This part holds the stator of a small geared motor and joins it to the gears above. The motor drives an exercise machine and sits in a shut case without a fan. z = 0 is the face on which the gear ring stands; z points up along the axis.

- Gear ring: 85.94 mm outside, to be centred. Three M4 screws come down through it at radius 39.5 mm (30, 150, 270°) and reach z = -7.
- Stator: 76 mm outside, 26 mm long, top face at z = -13. Its windings are 71 mm across and stand out 5 mm at each end; they need 1 mm of air.
- Rotor bearing: 16 mm outside, z = -7 to -2. An 8 mm shaft passes up through it.
- End cap at z = -48: 76 mm pilot, M3 screws at radius 41 mm (45, 135, 225, 292°).
- A steel edge stands 45.6 mm from the axis.
- 1.6 N·m peak torque; 13 W of heat to carry away.
- 1,500 a year.

Stator and rotor bearing must share one axis, so I turn the 76.05 mm bore and the 15.99 mm bearing seat in one chucking. Aluminium 6061-T6 machines quickly and spreads the 13 W over the whole wall. The stator is bonded against a shoulder at z = -13.

The outside is a plain 89 mm cylinder, 1.1 mm clear of the steel edge. That leaves a 6.5 mm wall round the stator. The M3 threads for the cap fit in it, with about 1.5 mm of metal inside them and 2 mm outside.

Above the shoulder the bore narrows to 73 mm, which gives the windings their 1 mm of air. The M4 threads run down into this thicker ring. They leave 1 mm to the bore, and their drill points end before the wider stator bore begins. A 2 mm high rim on top, turned in the second chucking, centres the gear ring.

The model, in FreeCAD:

```python
"""Motor housing."""

import math
import FreeCAD as App
import Part
from FreeCAD import Vector

WALL = 2.5
SLEEVE_Z, SLEEVE_H = 4, 137
DECK_Z = SLEEVE_Z + SLEEVE_H
RING_Z, RING_H = DECK_Z + WALL, 3.5
MODULE_Z = RING_Z + RING_H + 0.5
SPIGOT_H = 28
WELL_Z = MODULE_Z - SPIGOT_H
PLATE_T = 4
MOTOR_PLATE_Z = WELL_Z - WALL - PLATE_T
RING_W = 10
RING_OD = 86
DRIVE_D, GEAR_HOUSING_H, MOTOR_HOUSING_H = 89, 20, 48
RING_GEAR_Z = MOTOR_PLATE_Z - GEAR_HOUSING_H - RING_W
TIE_R = 39.5
CAP_R = 41
STATOR_D = 76
WINDING_ROOM = 73
STATOR_Z = RING_GEAR_Z - 13  # the shoulder that it is bonded against
PITCH = {3: 0.5, 4: 0.7}


def polar(radius, *angles):
    return [(radius * math.cos(math.radians(a)), radius * math.sin(math.radians(a))) for a in angles]


def corners(points):
    """The corners of the outline round points (x, z) or (x, z, -chamfer)."""
    vertices = []
    for before, here, after in zip(points[-1:] + points[:-1], points, points[1:] + points[:1]):
        at = Vector(here[0], 0, here[1])
        if len(here) == 2:
            vertices.append(at)
            continue
        leg = -here[2]
        back = (Vector(before[0], 0, before[1]) - at).normalize()
        on = (Vector(after[0], 0, after[1]) - at).normalize()
        vertices += [at + back * leg, at + on * leg]
    return vertices


def half_section(outer, bore):
    """The points (radius, z) round a turned piece, from its outside and its bore as (diameter, z, corner), each with z rising."""
    return [(d / 2, *rest) for d, *rest in outer + bore[::-1]]


def turned(outer, bore):
    vertices = corners(half_section(outer, bore))
    profile = Part.Face(Part.makePolygon(vertices + vertices[:1]))
    return profile.revolve(Vector(0, 0, 0), Vector(0, 0, 1), 360)


def rods(places, d, z0, z1):
    """Cylinders along z from z0 to z1."""
    return [Part.makeCylinder(d / 2, abs(z1 - z0), Vector(x, y, min(z0, z1))) for x, y in places]


def tapped(shape, places, m, z0, z1):
    """Blind threads from z0 to z1, drilled three pitches further."""
    shape = shape.cut(rods(places, m, z0, z1))
    return shape.cut(rods(places, m - PITCH[m], z1, z1 + math.copysign(3 * PITCH[m], z1 - z0)))


TIE_SCREWS = polar(TIE_R, 30, 150, 270)
CAP_SCREWS = polar(CAP_R, 45, 135, 225, 292)  # the last is out of step: it clocks the cap, and its head clears a resistor that stands under the motor
MOTOR_HOUSING = ([(DRIVE_D, -MOTOR_HOUSING_H, -0.5), (DRIVE_D, 2, -0.3)],
                 [(STATOR_D + 0.05, -MOTOR_HOUSING_H, -0.5), (STATOR_D + 0.05, STATOR_Z - RING_GEAR_Z), (WINDING_ROOM, STATOR_Z - RING_GEAR_Z), (WINDING_ROOM, -7),
                  (15.99, -7, -0.3), (15.99, -2), (13, -2), (13, 0), (RING_OD, 0), (RING_OD, 2, -0.3)])

housing = turned(*MOTOR_HOUSING)
housing = tapped(housing, TIE_SCREWS, 4, 0, -9)
housing = tapped(housing, CAP_SCREWS, 3, -MOTOR_HOUSING_H, 8 - MOTOR_HOUSING_H)

result = housing
Part.show(result)
```
